Cover two small gears on the front of a dummy gun and keep grit and fingers out. Measure forward from the flat floor they stand on. The idle gear turns on a 2 mm pin, 19.2 mm beside the bore and 5 mm tall. The pinion is 10.8 mm from that pin, 45° down and outward; its 8 mm hub reaches 7.2 mm. Both gears are 12 mm across and end at 3.2 mm. A 28.8 mm ring gear on the bore must still mesh with the idle gear. Four 1.3 mm screw holes, 5 mm deep, lie 9 mm from the pinion's axis at 75°, 35°, -10° and -165°. A bracket crosses 6.7 mm ahead, no lower than 8 mm above the bore. 100 a year.

The outline follows three gears and four screws, which costs nothing extra in sintered PA12 and needs no tool.

Both gears run in 13 mm pockets, 3.5 mm deep. That leaves 0.5 mm round their tips and 0.3 mm in front, so the cover also keeps the idle gear on its pin. A 2.3 mm hole clears the pin's end.

Toward the bore the cover runs right round the ring gear as a 1.5 mm wall at a 15 mm radius, 0.6 mm outside its teeth, and the idle gear meets it through an opening in the wall. A cover that was only cut back to that radius would leave 1.8 mm of the idle gear's teeth bare in front, and the ring gear's open rim could draw grit or skin in under the cover's edge. So a lip between 4.2 and 6.3 mm reaches in to 12 mm from the bore, 0.5 mm ahead of the ring gear and 1 mm outside the barrels' 22 mm disc. The disc needs that gap to turn; it keeps fingers out, but grit finer than 1 mm can still pass. The ring gear can't pass the lip's 24 mm hole, so it is fitted first, with the barrels, and the cover slides on over them.

The cover can't close the ring gear's teeth from behind, where the gun's body is only 13 mm in radius and its face lies 1.3 mm behind the floor. The body's designer is asked to widen it there to a 33 mm round flange, flush with that face, with a rim 1.5 mm wide and 1.3 mm high that meets the cover's wall at the floor. Without them, grit and fingers still reach the teeth from behind.

The general height is 6.3 mm, which passes behind the bracket with 0.4 mm to spare. Only the parts below the bracket stand higher: a boss over the pin, to 8.5 mm, and the pinion's housing, to 10.2 mm plus a small raised disc. The pinion's hub needs that height.

Screws of 1.7 x 14 mm go through 10.2 mm of cover and 3.8 mm into the body.

The model, in FreeCAD:

```python
"""Gear cover.

The origin is on the bore's axis, 5.3 mm behind the floor that the gears stand on.
-y is forward, +z is up and +x points to the idle gear, on the right as seen from the front.
"""

import math
import FreeCAD as App
import Part
from FreeCAD import Vector


def polar(length, angle, origin=(0, 0)):
    return origin[0] + length * math.cos(math.radians(angle)), origin[1] + length * math.sin(math.radians(angle))


CRADLE_FRONT = -12
MODULE = 0.6
RING_TEETH = 46
PINION_TEETH = 18
IDLER_GEAR = (MODULE * (RING_TEETH + PINION_TEETH) / 2, 0)
PINION_ANGLE = -45
PINION = polar(MODULE * PINION_TEETH, PINION_ANGLE, IDLER_GEAR)
SMALL_GEAR_D = MODULE * (PINION_TEETH + 2)
SMALL_GEAR_W = 3
GEAR_FLOOR = -5.3
COVER_FRONT = -15.5
COVER_SCREWS = [polar(9, angle, PINION) for angle in (75, 35, -10, -165)]
RING_ROOM = MODULE * (RING_TEETH + 2) / 2 + 0.6  # radius that the ring gear turns in
RING_WALL = 1.5
RING_LIP = (12, 4.2)  # radius of its hole, and how far its back lies ahead of the floor
FORWARD = Vector(0, -1, 0)


def disc(place, radius, length, y=GEAR_FLOOR):
    """Cylinder at (x, z) that grows forward from y."""
    return Part.makeCylinder(radius, length, Vector(place[0], y, place[1]), FORWARD)


def taper(place, back_radius, front_radius, length, y):
    """Cone at (x, z) that grows forward from y."""
    return Part.makeCone(back_radius, front_radius, length, Vector(place[0], y, place[1]), FORWARD)


inner = GEAR_FLOOR - SMALL_GEAR_W - 0.5
case_depth = GEAR_FLOOR - CRADLE_FRONT - 0.4
cover_depth = GEAR_FLOOR - COVER_FRONT

# the wall runs right round the ring gear
cover = disc((0, 0), RING_ROOM + RING_WALL, case_depth)
pieces = [disc(IDLER_GEAR, 7.8, case_depth), disc(PINION, 10, case_depth)]
pieces += [disc(place, 2.3, case_depth) for place in COVER_SCREWS]
pieces.append(disc(PINION, 9.9, cover_depth))
pieces += [disc(place, 2.2, cover_depth) for place in COVER_SCREWS]

# boss over the idle gear's pin
pieces.append(disc(IDLER_GEAR, 7.5 / 2, 8.5 - 0.6))
pieces.append(taper(IDLER_GEAR, 7.5 / 2, 7.5 / 2 - 0.6, 0.6, GEAR_FLOOR - 8.5 + 0.6))

pieces.append(disc(PINION, 12 / 2, 1.4, COVER_FRONT + 1))
pieces.append(taper(PINION, 12 / 2, 11 / 2, 0.5, COVER_FRONT - 0.4))
cover = cover.multiFuse(pieces).removeSplitter()

# room for the ring gear, with a lip ahead of it
cover = cover.cut(disc((0, 0), RING_ROOM, RING_LIP[1]))
cover = cover.cut(disc((0, 0), RING_LIP[0], cover_depth))

for place in (IDLER_GEAR, PINION):
    cover = cover.cut(disc(place, (SMALL_GEAR_D + 1) / 2, GEAR_FLOOR - inner))
for places, d, deep in (([PINION], 10, 8.2), ([IDLER_GEAR], 2.3, 5.2), (COVER_SCREWS, 2, 12)):
    for place in places:
        cover = cover.cut(disc(place, d / 2, deep))

result = cover.removeSplitter()
Part.show(result)
```
